To stop a rover's camera mast from nodding, a horizontal stay links the mast's crossbar to a stand in front of it. From the crossbar's front face as datum, the stand's rear face lies 163 mm ahead and parallel; both faces are 25 mm high, and each has a 6.6 mm hole at mid-height on the stay's axis, with 15 mm of M6 screw standing through it. The stay sees about 80 N of push and pull when the rover is jolted at 1 g, works outdoors, and is needed once a year.

A stay between two flat faces only has to be the right length, with square ends and a thread in each. I take 25 × 25 mm aluminium 6061-T6 bar, sawn to 163 mm, so that its ends cover the full height of both faces and resist nodding as well as push and pull.

The force itself asks for almost nothing: 80 N over 625 mm² is 0.13 MPa, and so short a bar can't buckle. A thin tube would be lighter, but it would need plugs welded or pressed in for the threads, which costs more than the metal saved on a single piece.

Each end is drilled in a jig and tapped M6, 17 mm deep, for the 15 mm of screw. Anodising protects it.

CAD program (FreeCAD, mm):

```python
"""Mast brace. The origin is the centre of the rover's middle axle, with y ahead and z up:
the crossbar's front face is at y = -113.5, and the stay's axis at x = 0, z = 822.5."""

import math
import FreeCAD as App
import Part
from FreeCAD import Vector

Y = Vector(0, 1, 0)
PITCH = {2.5: 0.45, 3: 0.5, 4: 0.7, 5: 0.8, 6: 1, 8: 1.25, 10: 1.5, 12: 1.5}  # ISO coarse threads, and the fine one of a cable gland


def facing(way, *points):
    """Places on a face that looks that way."""
    return [(Vector(*point), way) for point in points]


BAR = 25
MAST_Y = -126
BRACE_Z = 822.5
STAND_Y = 62
LINK_SCREWS = {
    "d": 6,
    "length": 40,
    "grip": BAR,  # what lies between head and thread
    "spots": facing(Y * -1, (0, MAST_Y - BAR / 2, BRACE_Z)) + facing(Y, (0, STAND_Y + BAR / 2, BRACE_Z)),
}


def drill(shape, d, spots, depth):
    return shape.cut([Part.makeCylinder(d / 2, depth, point, way * -1) for point, way in spots])


def deeper(spots, depth):
    return [(point - way * depth, way) for point, way in spots]


def thread_depth(screws):
    return math.ceil(screws["length"] - screws["grip"] + 2 * PITCH[screws["d"]])


def tapped_holes(shape, screws):
    mouths, pitch = deeper(screws["spots"], screws["grip"]), PITCH[screws["d"]]
    shape = drill(shape, screws["d"], mouths, thread_depth(screws))
    return drill(shape, round(screws["d"] - pitch, 1), mouths, thread_depth(screws) + 2 * pitch)


brace = Part.makeBox(BAR, STAND_Y - MAST_Y - BAR, BAR, Vector(-BAR / 2, MAST_Y + BAR / 2, BRACE_Z - BAR / 2))
brace = tapped_holes(brace, LINK_SCREWS)

result = brace
Part.show(result)
```
